Design the loose double wheel at a robot's elbow that hands a wrist drive from the upper arm's belt to the forearm's. Every gram here is swung by the arm and felt by the painter who leads it.

Distances from the inner end:
1. Forearm belt: 1.8 to 10.8 mm, to a 30-tooth pulley at the wrist, turning at equal speed.
2. Upper arm belt: 12.5 to 21.5 mm, from a 48-tooth wheel, also at equal speed.
3. Both belts are HTD, 5 mm pitch and 9 mm wide, and must be guided on both edges. Bought flange rings are 41 × 52 × 1 and 69 × 81 × 1.
4. Two ball bearings, 25 × 37 × 7, with a 9 mm spacer between, make up the full 23 mm length.
5. Peak torque: 15 Nm. Open to paint mist.
6. Quantity: 60 a year.

Equal speeds at both ends fix the rows at 30 and 48 teeth. At 15 Nm the small row's belt pulls 630 N and the large row's 390 N.

Only belts run here, so 6061-T6 will do. The wheel weighs about 0.114 kg; in steel it would be 0.33 kg.

Each row is 10 mm wide for its 9 mm belt. One solid flange, 81 mm across and 1 mm thick, stands between them and guides both. It also blocks any cutter that must run right across, so after turning, the grooves are milled from each end with a small end mill that stops at the flange.

For that the outer ends must be open. Each has a spigot, 41 and 69 mm across, just below the groove bottoms, and the bought rings are rolled on afterwards. A plain spigot, 1 mm long, would end flush with its 1 mm ring and leave no metal to roll over it, and the ring could work off and let the belt go. So each spigot has a rim at its outer edge, 0.4 mm wide and 0.3 mm high, and each bought ring is given a 0.5 mm countersink round its bore before it goes on, on the side that faces outward. The rim is rolled flush into it: its section of 0.12 mm² all but fills the countersink's 0.125 mm². The wheel is drawn before rolling, 23.6 mm over the rims; afterwards it is 23 mm long.

Under the small row's grooves 2.6 mm of metal remains round the bearings. The bore is one straight size, slightly under 37 mm, so that it grips both outer rings.

The model, in FreeCAD:

```python
"""Wrist idler."""

import math

import FreeCAD as App
import Part
from FreeCAD import Vector

X = Vector(1, 0, 0)
Z = Vector(0, 0, 1)
BEARINGS = {"6001": (12, 28, 8), "6005": (25, 47, 12), "6204": (20, 47, 14), "6800": (10, 19, 5), "6801": (12, 21, 5), "6804": (20, 32, 7),
            "6805": (25, 37, 7), "6904": (20, 37, 9), "7009": (45, 75, 16), "32018": (90, 140, 32)}  # ISO 15 and ISO 355: bore, outside, width


def housing_fit(bearing):
    """N7 round the bearing's outer ring."""
    outside = BEARINGS[bearing][1]
    return outside - (0.02 if outside > 30 else 0.01)


def polar(radius, angle):
    return radius * math.cos(math.radians(angle)), radius * math.sin(math.radians(angle))


BELTS = {8: (0.69, 2.6), 5: (0.57, 1.7)}  # HTD pitch: pitch line over the tips, back
GROOVES = {8: (2.65, 3.6, 7, 0.9), 5: (1.6, 2.2, 6, 0.5)}  # ISO 13050, H8M and H5M: radius at the bottom, depth, angle of the flanks, radius at the tips
WRIST_TEETH = 30
IDLER_TEETH = 48
IDLER_W = 23
FLANGE_W = 1
IDLER_SPIGOTS, IDLER_FLANGES = (41, 69), (52, 81)  # of the small and the large row
RIM_W, RIM_H = 0.4, 0.3  # on each spigot's end; rolled flush into the 0.5 countersink of its flange ring


def cylinder(d, low, high):
    return Part.makeCylinder(d / 2, high - low, Vector(0, 0, low))


def pulley_d(teeth, pitch):
    return round(teeth * pitch / math.pi - 2 * BELTS[pitch][0], 2)


def groove(tip, form, z=0.0):
    """The edges of one tooth space on +x, counter-clockwise round the wheel: tip radius, flank, round bottom, flank, tip radius."""
    bottom, depth, angle, corner = form
    centre, flank = Vector(tip / 2 - depth + bottom, 0, z), Vector(*polar(1, angle), 0)
    across = Z.cross(flank)
    start = centre + across * (bottom + corner)
    run = math.sqrt((tip / 2 - corner) ** 2 - start.dot(across) ** 2) - start.dot(flank)
    fillet_centre = start + flank * run
    low, high = centre + across * bottom, fillet_centre - across * corner
    crest = fillet_centre + Vector(fillet_centre.x, fillet_centre.y, 0).normalize() * corner
    middle = fillet_centre + (high + crest - fillet_centre * 2).normalize() * corner

    def other(p):
        return Vector(p.x, -p.y, z)

    return [Part.Arc(other(crest), other(middle), other(high)).toShape(),
            Part.LineSegment(other(high), other(low)).toShape(),
            Part.Arc(other(low), centre - X * bottom, low).toShape(),
            Part.LineSegment(low, high).toShape(),
            Part.Arc(high, middle, crest).toShape()]


def toothed(tip, teeth, form, low, high):
    """A wheel with tooth spaces of this form; a tooth stands on +x."""
    space = [edge.rotated(Vector(0, 0, 0), Z, 180 / teeth) for edge in groove(tip, form, low)]
    start = space[0].Vertexes[0].Point
    tooth = [Part.Arc(Vector(start.x, -start.y, low), Vector(tip / 2, 0, low), start).toShape(), *space]
    edges = [edge.rotated(Vector(0, 0, 0), Z, 360 * k / teeth) for k in range(teeth) for edge in tooth]
    return Part.Face(Part.Wire(edges)).extrude(Z * (high - low))


def belt_teeth(teeth, pitch, low, high):
    return toothed(pulley_d(teeth, pitch), teeth, GROOVES[pitch], low, high)


def bore(d, low, high, lead_in=0.3):
    r = d / 2
    return cylinder(d, low, high).multiFuse([
        Part.makeCone(r + lead_in, r, lead_in, Vector(0, 0, low)),
        Part.makeCone(r, r + lead_in, lead_in, Vector(0, 0, high - lead_in)),
    ])


IDLER_ROWS = [(FLANGE_W, (IDLER_W - FLANGE_W) / 2), ((IDLER_W + FLANGE_W) / 2, IDLER_W - FLANGE_W)]


def make_wrist_idler():
    """A flange between its two rows, and a spigot at each end for a rolled-on one."""
    small, large = IDLER_ROWS
    small_rim, large_rim = (d - 2 * RIM_W for d in IDLER_SPIGOTS)  # inside diameters
    idler = cylinder(IDLER_FLANGES[1], small[1], large[0]).multiFuse([
        cylinder(IDLER_SPIGOTS[0], -RIM_H, small[1]),
        cylinder(IDLER_SPIGOTS[1], large[0], IDLER_W + RIM_H),
        belt_teeth(WRIST_TEETH, 5, *small),
        belt_teeth(IDLER_TEETH, 5, *large),
    ]).removeSplitter()
    idler = idler.cut(cylinder(small_rim, -RIM_H, 0))
    idler = idler.cut(cylinder(large_rim, IDLER_W, IDLER_W + RIM_H))
    idler = idler.cut(bore(housing_fit("6805"), 0, IDLER_W))
    return idler.removeSplitter()


result = make_wrist_idler()
Part.show(result)
```
